- A shelf for the paint gear inside a painting robot's forearm, which is an insulating trough, roofed from x = 385 to 600 and open at the top from there to x = 1262. The shelf must also tie the trough's two walls together against 150 N m of twist.
- Datum: x forward from the elbow axis, y from the forearm's centre plane, z up from the elbow axis.
- Walls: inner faces 152.7 mm apart at z = 315, widening behind x = 620, by 2 mm at x = 540. They may be drilled.
- The pump's foot lies at z = 323; M6 threads at x = 1102 and 1134, y = -65 and -25.
- Valve blocks, same height: M6 at y = -6, x = 708, 764, 820, 876, 932, 988.
- Resistor, x = 540 to 910: M6 at x = 675 and 850, y = 63.
- Four M8 hood knobs come through the walls at x = 649 and 1148, z = 315.
- Gear: 10 kg, 250 N with acceleration, live at 100 kV. Bare earthed metal ends at x = 327.
- Paint and solvent drips. 300 yearly.

The shelf carries live gear and bridges two walls, so it has to insulate and be stiff. Phenolic laminate does both and stands solvent. A flat plate needs only a router for its outline and a jig for its holes.

It is 152.5 mm wide, to slide between the walls. It runs from x = 538, just behind the resistor, to x = 1192, past the pump. At 654 mm long it drops through the trough's 662 mm opening, then slides back under the roof. That leaves 211 mm between its rear end and the earthed metal.

Sixteen M6 threads in its long edges, eight a side from x = 700 to 1180, let the walls be screwed to it, which turns the open trough into a box. Neither shelf nor walls are drilled for such screws behind x = 620, where the walls widen: at x = 550 and 600 each wall stands 1.0 and 0.4 mm off the shelf's edge. Drawn up, screws there would bend it inward, and slack ones would shake loose. A shelf that widened with the walls would not drop in between them farther ahead. The sixteen carry the twist alone: the box under the shelf encloses about 16 500 mm², so 150 N m makes 4.5 N/mm of shear along each edge. Over 654 mm that is 3.0 kN, or about 0.4 kN for each of eight screws; an M6 screw of glass-filled plastic shears at over 1 kN. Four M8 threads take the hood's knobs. The plate is 16 mm thick: a thread at mid-height then keeps 5 mm of laminate on each side at M6 and 4 mm at M8. Edge threads can split the layers, so they are 19 mm deep and the load is shared among many. Twelve 6.6 mm holes pass the gear's screws from below. The screws in the walls and the resistor's two must be of glass-filled plastic, and the knobs of plastic too: steel ones would be bonded to nothing, charge up beside the live gear and could spark in solvent vapour. Those of pump and valve blocks may be steel, since they touch the live metal.

CAD program (build123d, mm):

```python
"""Paint carrier. An insulating shelf for colour changer and pump; screwed along both walls, it closes the forearm to a box."""

import math
from build123d import *

FORE_Z = 283                      # forearm's centre line above the elbow axis
CLEAR = {3: 3.4, 4: 4.5, 5: 5.5, 6: 6.6, 8: 9, 10: 11, 12: 13.5, 24: 26}
PITCH = {3: 0.5, 4: 0.7, 5: 0.8, 6: 1, 8: 1.25, 10: 1.5, 12: 1.75, 16: 2, 24: 3, 32: 1.5}
FORE_HALF = 90
CARRIER_X = (538, 1192)
SIDE_WALL = 14
LIP_LEAN = math.tan(math.radians(0.6))
HOOD_T = 4
KNOB_X = (649, 1148)
KNOB_Z = 315
PUMP_X = 1090
PUMP_AXIS = (-45, 360)
PAINT_Z = 307
PAINT_T = 16
BLOCK_X = 680
BLOCK_Y = 10
COLOURS = 12
BLOCK_VALVES = 4
COLOUR_PITCH = 28
TO_LEFT = Rot(-90, 0, 0)
TO_RIGHT = Rot(90, 0, 0)
DOWN = Rot(180, 0, 0)


def outline(*points, on=Plane.XZ):
    """A face through corners (u, v); a third number rounds the corner, or, if negative, chamfers it."""
    spots, edges, ends = [Vector(p[0], p[1]) for p in points], [], []
    for k, p in enumerate(points):
        here, size = spots[k], p[2] if len(p) > 2 else 0
        a, b = (spots[k - 1] - here).normalized(), (spots[(k + 1) % len(spots)] - here).normalized()
        half = math.radians(a.get_angle(b)) / 2
        back = size / math.tan(half) if size > 0 else -size
        ends.append((here + a * back, here + b * back))
        if size > 0:
            edges.append(Edge.make_three_point_arc(ends[-1][0], here + (a + b).normalized() * (size / math.sin(half) - size), ends[-1][1]))
        elif size < 0:
            edges.append(Edge.make_line(*ends[-1]))
    edges += [Edge.make_line(p[1], q[0]) for p, q in zip(ends, ends[1:] + ends[:1]) if (p[1] - q[0]).length > 1e-6]
    face = Face(Wire(edges))
    return on * (face if face.normal_at().Z > 0 else -face)


def oblong(u0, u1, v0, v1, r=0, on=Plane.XY):
    return outline((u0, v0, r), (u1, v0, r), (u1, v1, r), (u0, v1, r), on=on)


def level(z):
    return Plane.XY.offset(z)


def turned(*points):
    """The solid that an outline of (radius, z) sweeps about z."""
    return Solid.revolve(outline(*points), 360, Axis.Z)


def sunk(places, depth):
    return [p * Pos(0, 0, -depth) for p in places]


def moved(frame, places):
    return [frame * p for p in places]


holes = []      # the hole table: each hole as it is cut, for the machines' programs


def hole(places, d, depth, through=True, thread=0, counterbore=None, countersink=0, reamed=False):
    """Drilled holes, sunk along -z from each place. A blind one ends in the drill's point; a thread lies over a deeper core hole."""
    core = round(d - thread, 1) if thread else d
    deep = depth + (1.5 if through else 3 * thread)
    mouth = [(counterbore[0] / 2, 1.5), (counterbore[0] / 2, -counterbore[1]), (d / 2, -counterbore[1])] if counterbore else \
        [(countersink / 2, 1.5), (countersink / 2, 0), (d / 2, (d - countersink) / 2)] if countersink else [(d / 2, 1.5)]
    end = [(d / 2, -deep), (0, -deep)] if through else [(d / 2, -depth), *[(core / 2, -depth), (core / 2, -deep)] * bool(thread), (0, -deep - 0.3 * core)]
    with Locations(*places):
        add(turned((0, 1.5), *mouth, *end), mode=Mode.SUBTRACT)
    holes.extend(dict(place=p, d=d, core=core, depth=depth, deep=deep, through=through, pitch=thread, counterbore=counterbore, countersink=countersink, reamed=reamed) for p in places)


def clearance(places, m, depth, **mouth):
    hole(places, CLEAR[m], depth, **mouth)


def tap(places, m, depth, through=False):
    hole(places, m, depth, through, PITCH[m])


KNOBS = [Pos(x, k * FORE_HALF, KNOB_Z) * face for k, face in ((-1, TO_RIGHT), (1, TO_LEFT)) for x in KNOB_X]
LIP_Y, LIP_ROW = FORE_HALF - HOOD_T - 0.8, (*range(700, 1090, 60), 1180)
LIP_SEAT, CARRIER_Y = LIP_Y - (KNOB_Z - FORE_Z) * LIP_LEAN, FORE_HALF - SIDE_WALL + 0.23      # y of the wall's drafted outside at the height of its screws, and of the shelf's edge
LIP_SCREWS = [Pos(x, k * LIP_SEAT, KNOB_Z) * face for k, face in ((-1, TO_RIGHT), (1, TO_LEFT)) for x in LIP_ROW]      # none behind x = 620, where the walls widen away from the shelf
PAINT_TOP = PAINT_Z + PAINT_T
BLOCK_LEN = BLOCK_VALVES * COLOUR_PITCH
BLOCKS = [Pos(BLOCK_X + BLOCK_LEN * k, BLOCK_Y, PAINT_TOP) for k in range(COLOURS // BLOCK_VALVES)]
BLOCK_FEET = [Pos(COLOUR_PITCH, -16, 0) * DOWN, Pos(BLOCK_LEN - COLOUR_PITCH, -16, 0) * DOWN]
BLOCK_SCREWS = sunk([b * p for b in BLOCKS for p in BLOCK_FEET], -PAINT_T)
PUMP_SCREWS = [Pos(PUMP_X + x, PUMP_AXIS[0] + y, PAINT_Z) * DOWN for x in (12, 44) for y in (-20, 20)]
RESISTOR, RESISTOR_SCREWS = Pos(725, 63, PAINT_TOP), [Pos(x, 0, -PAINT_T) * DOWN for x in (-50, 125)]

with BuildPart() as carrier:
    extrude(oblong(*CARRIER_X, -CARRIER_Y, CARRIER_Y, 0, level(PAINT_Z)), PAINT_T)
    tap(sunk(KNOBS, FORE_HALF - CARRIER_Y), 8, 19)
    tap(sunk(LIP_SCREWS, LIP_SEAT - CARRIER_Y), 6, 19)
    clearance(BLOCK_SCREWS + PUMP_SCREWS + moved(RESISTOR, RESISTOR_SCREWS), 6, PAINT_T)

result = carrier.part
```
